- Joins a gearbox with its motor to the side of a drive box, and houses the coupling between them. 500 a year.
- Datum: the box's side face, on the shaft's axis.
- Box: bore 28 H7, free for 5 mm inward; four M4 threads on a 33 square. A 12 mm shaft comes out of it.
- Gearbox: face at 52, flange 52 square, pilot 35 × 3, four M4 clearance holes on a 44 square.
- Coupling: from 9 to 44, and its clamp screws swing a circle of 32.2. It is put in from the gearbox's side. The screw nearest the box, 14.5 from the datum and 10.5 off the axis, is tightened from below after fitting.
- Loads: 14 N·m of torque. Someone may lean on the motor's end with 300 N, 255 from the datum.

Both shafts must line up, so a 27.98 spigot finds the box's bore, and a 35 H7 recess takes the gearbox's pilot. The part is milled from 6061-T6, with head, recess and main bore cut in one setting.

The bore is 33.5, which clears the swinging screws by 0.65 mm all round. The foot is 40 square and 10 thick. Its screws' heads need room beside the bore, so the waist is eight-sided. Its slanted flats pass the heads, but leave only 1.3 mm of wall at their middles; the upright flats have 3.25.

That is enough in bending: 300 N × 245 mm on this section gives about 30 MPa. The foot's upper screws take about 1 kN each.

The head is 60 square and 16 thick, with M4 threads for the gearbox. Four 7.5 mm holes through it let the foot's screws and a straight driver pass. A 7 mm hole underneath reaches the coupling's clamp screw.

CAD program (build123d, mm):

```python
"""Adapter. The origin is the datum; z runs along the shaft toward the gearbox, and y is up as mounted."""

import math
from build123d import *

PITCH = {3: 0.5, 4: 0.7, 5: 0.8, 6: 1}
CLEAR = {3: 3.4, 4: 4.5, 5: 5.5, 6: 6.6}
BEARING = {6000: (10, 26, 8), 6001: (12, 28, 8), 6002: (15, 32, 9), 6802: (15, 24, 5), 6804: (20, 32, 7)}
RUN_OUT = 2  # pitches of drilled hole under a thread
LEAD_IN = 0.5
SLIP = 0.02  # off a pilot or a shaft that is pushed in by hand
BEAM_W = 60
ADAPTER_L, FOOT_W, FOOT_T, FOOT_CORNER, FOOT_PITCH, FOOT_THREAD = 52, 40, 10, 2, 33, 11.5
WAIST_FLAT, HEAD_W, HEAD_T, HEAD_CORNER = 11, 60, 16, 2
SPIGOT_L, SPIGOT_BORE, BELL_BORE, BELL_FLOOR = 3, 22, 33.5, 3  # the hubs' screws swing 32.2
KEY_HOLE, CLAMP_HOLE = 7.5, 7
HUB_L = 11
COUPLING_X = 39
HUB_SCREW = (10.5, 4)
HUB_SCREW_X = COUPLING_X + HUB_L / 2
GEAR_PITCH = 44
GEAR_PILOT = 35
PILOT_L = 3
SIDES = (-1, 1)
UP = (Align.CENTER, Align.CENTER, Align.MIN)
DOWN = (Align.CENTER, Align.CENTER, Align.MAX)


def four(across, along, middle=0):
    """The corners of a hole pattern."""
    return [(i * across / 2, middle + j * along / 2) for j in SIDES for i in SIDES]


def facing(way, at):
    """The plane of a face that looks that way, at that coordinate; on upright faces its y is the height."""
    normal, across = {"+X": ((1, 0, 0), (0, 1, 0)), "-X": ((-1, 0, 0), (0, -1, 0)), "+Y": ((0, 1, 0), (-1, 0, 0)),
                      "-Y": ((0, -1, 0), (1, 0, 0)), "+Z": ((0, 0, 1), (1, 0, 0)), "-Z": ((0, 0, -1), (1, 0, 0))}[way]
    return Plane(tuple(abs(n) * at for n in normal), across, normal)


def on(way, at, spots):
    return [facing(way, at).location * Pos(*spot) for spot in spots]


def disc(d, z0, z1, mode=Mode.ADD):
    with Locations((0, 0, z0)):
        Cylinder(d / 2, z1 - z0, align=UP, mode=mode)


def drilled(places, d, depth):
    with Locations(*places):
        Cylinder(d / 2, depth, align=DOWN, mode=Mode.SUBTRACT)


def tapped(places, m, depth):
    drilled(places, m, depth)
    drilled(places, m - PITCH[m], depth + RUN_OUT * PITCH[m])


def rounded(corners):
    """A sketch through corners (x, y) or (x, y, radius)."""
    with BuildSketch() as flat:
        with BuildLine():
            Polyline([c[:2] for c in corners], close=True)
        make_face()
        for radius in sorted({c[2] for c in corners if len(c) > 2}):
            spots = [c[:2] for c in corners if c[2:] == (radius,)]
            fillet([v for v in flat.vertices() if any(math.dist((v.X, v.Y), s) < 1e-4 for s in spots)], radius)
    return flat.sketch


def octagon(width, corner):
    """The corners of a square with its corners cut off."""
    a, b = width / 2, width / 2 - corner
    return [(a, -b), (a, b), (b, a), (-b, a), (-a, b), (-a, -b), (-b, -a), (b, -a)]


def prism(corners, z0, z1, mode=Mode.ADD):
    extrude(Plane.XY.offset(z0) * rounded(corners), z1 - z0, dir=(0, 0, 1), mode=mode)


def rims(part, d, *heights):
    """The round edges of that diameter at those heights."""
    return [e for e in part.edges().filter_by(GeomType.CIRCLE)
            if abs(2 * e.radius - d) < 0.05 and any(abs(e.arc_center.Z - z) < 1e-4 for z in heights)]


head, spigot = ADAPTER_L - HEAD_T, BEARING[6001][1] - SLIP
with BuildPart() as adapter:
    prism(octagon(FOOT_W, FOOT_CORNER), 0, FOOT_T)
    prism(octagon(FOOT_W, (FOOT_W - WAIST_FLAT) / 2), FOOT_T, head)
    prism(octagon(HEAD_W, HEAD_CORNER), head, ADAPTER_L)
    disc(spigot, -SPIGOT_L, 0)
    disc(SPIGOT_BORE, -SPIGOT_L, BELL_FLOOR, Mode.SUBTRACT)
    disc(BELL_BORE, BELL_FLOOR, ADAPTER_L, Mode.SUBTRACT)
    disc(GEAR_PILOT, ADAPTER_L - PILOT_L - LEAD_IN, ADAPTER_L, Mode.SUBTRACT)  # H7 for the gearbox's pilot
    chamfer(rims(adapter, spigot, -SPIGOT_L) + rims(adapter, GEAR_PILOT, ADAPTER_L), LEAD_IN)
    drilled(on("+Z", FOOT_T, four(FOOT_PITCH, FOOT_PITCH)), CLEAR[4], FOOT_T)
    drilled(on("+Z", ADAPTER_L, four(FOOT_PITCH, FOOT_PITCH)), KEY_HOLE, HEAD_T)  # the foot's screws and their driver pass here
    tapped(on("+Z", ADAPTER_L, four(GEAR_PITCH, GEAR_PITCH)), 4, FOOT_THREAD)
    drilled(on("-Y", -FOOT_W / 2, [(HUB_SCREW[0], HUB_SCREW_X - BEAM_W / 2)]), CLAMP_HOLE, FOOT_W / 2)  # to the hub's clamp screw

result = adapter.part
```
